- Holds and separates four copper links that join two four-pole circuit breakers side by side, 144 mm wide together.
- Datum: height from the breakers' top, depth from the rail's face.
- Links: strips 7 × 1.5 mm lying flat, 152.6 mm long and centred on the 144 mm, at depth 1 to 8 mm, centred at heights 3.9, 7.0, 10.1 and 13.2 mm.
- Each link has two pins, 5 mm wide, that run forward, then down at depth 14.3 to 15.8 mm. Below height 1 mm they turn forward into the breakers.
- The links enter lengthwise, pins attached.
- A cap closes each end and grips the last 6.8 mm, outside the 144 mm.
- 400 V between links: at least 5.5 mm through air and 6.3 mm over surfaces.
- Room above the breakers: 23 mm.
- Load: the links' weight; 20 A warms them.
- 1,000 a year.

Since the links slide in lengthwise, the section can be the same all along: an extruded PVC profile, sawn to 144 + 2 × 6.8 = 157.6 mm.

Four slots, each 1.6 mm wide, hold the 1.5 mm links. The shelves between them are 1.5 mm thick and reach to depth 13 mm, 5 mm past the links' edges. Where a pin runs forward along a shelf to its tip, the path over the surface to the next link is still 1.5 + 5 = 6.5 mm. At the sawn ends the links stop (157.6 − 152.6) / 2 = 2.5 mm short, so the path round a shelf's end is 2.5 + 1.5 + 2.5 = 6.5 mm too. Through air, a passing pin keeps 14.3 − 8 = 6.3 mm from the other links.

In front of the shelves a channel from 13 to 15.9 mm lets the pins down, and a 1.2 mm front wall covers them from touch. The profile is open below, where the pins leave, and its lower edge stands 1.2 mm above the breakers so that the pins can turn forward beneath it. Its top is at 15.2 mm, well inside the room.

The part in build123d (millimetres):

```python
"""Comb insulator."""

import math
from build123d import *

module = 18
comb_l = 8 * module
comb_h = 15.2
comb_t = 1.5
comb_ys = [3.9 + 3.1 * k for k in range(4)]
comb_bar_zs = (1, 8)
comb_back, comb_front, comb_slot, comb_shelf = -0.3, 17.1, comb_t + 0.1, 5  # the shelves stand so far over the links
comb_cap_l = 8
comb_cap_t = 1.2
comb_end = comb_l / 2 + comb_cap_l - comb_cap_t


def outline(points, plane):
    """A polygon; a third number rounds that corner."""
    with BuildSketch(plane) as sketch:
        Polygon(*[p[:2] for p in points], align=None)
        for p in points:
            if len(p) == 3:
                fillet(sketch.vertices().sort_by_distance((p[0], p[1], 0))[0], p[2])
    return sketch.sketch


def across(axis, at):
    """The plane square to an axis: (y, z) for X, (x, z) for Y, (x, y) for Z."""
    return {"X": Plane.YZ.offset(at), "Y": Plane.XZ.offset(-at), "Z": Plane.XY.offset(at)}[axis]


def raised(sketch, axis, start, end, mode, draft):
    """Extrudes a sketch that lies at start; with draft, in degrees, it narrows toward end."""
    along = getattr(Axis, axis).direction * math.copysign(1, end - start)
    solids = extrude(sketch, abs(end - start), dir=along, mode=Mode.PRIVATE).solids()
    if draft:
        root = Plane(across(axis, start).origin, z_dir=along)
        solids = [solid.draft([face for face in solid.faces() if abs(face.normal_at().dot(along)) < 0.5], root, draft) for solid in solids]
    add(solids, mode=mode)


def prism(points, axis, start, end, mode=Mode.ADD, draft=0):
    raised(outline(points, across(axis, start)), axis, start, end, mode, draft)


def comb_section():
    """An extruded profile with a shelf for each link; the pins pass down behind its front wall. Clearance 6.3, creepage 6.5 at least."""
    (deep, edge), foot, front = comb_bar_zs, comb_cap_t, comb_front - comb_cap_t
    tip = edge + comb_shelf
    slots = [p for y in comb_ys for p in ((y - comb_slot / 2, tip), (y - comb_slot / 2, deep - 0.1), (y + comb_slot / 2, deep - 0.1), (y + comb_slot / 2, tip))]
    return [(foot, comb_back, 0.5), (foot, tip), *slots[:-1], (slots[-1][0], front), (foot, front), (foot, comb_front, 0.5), (comb_h, comb_front, 0.5), (comb_h, comb_back, 0.5)]


with BuildPart() as part:
    prism(comb_section(), "X", -comb_end, comb_end)

result = part.part
```
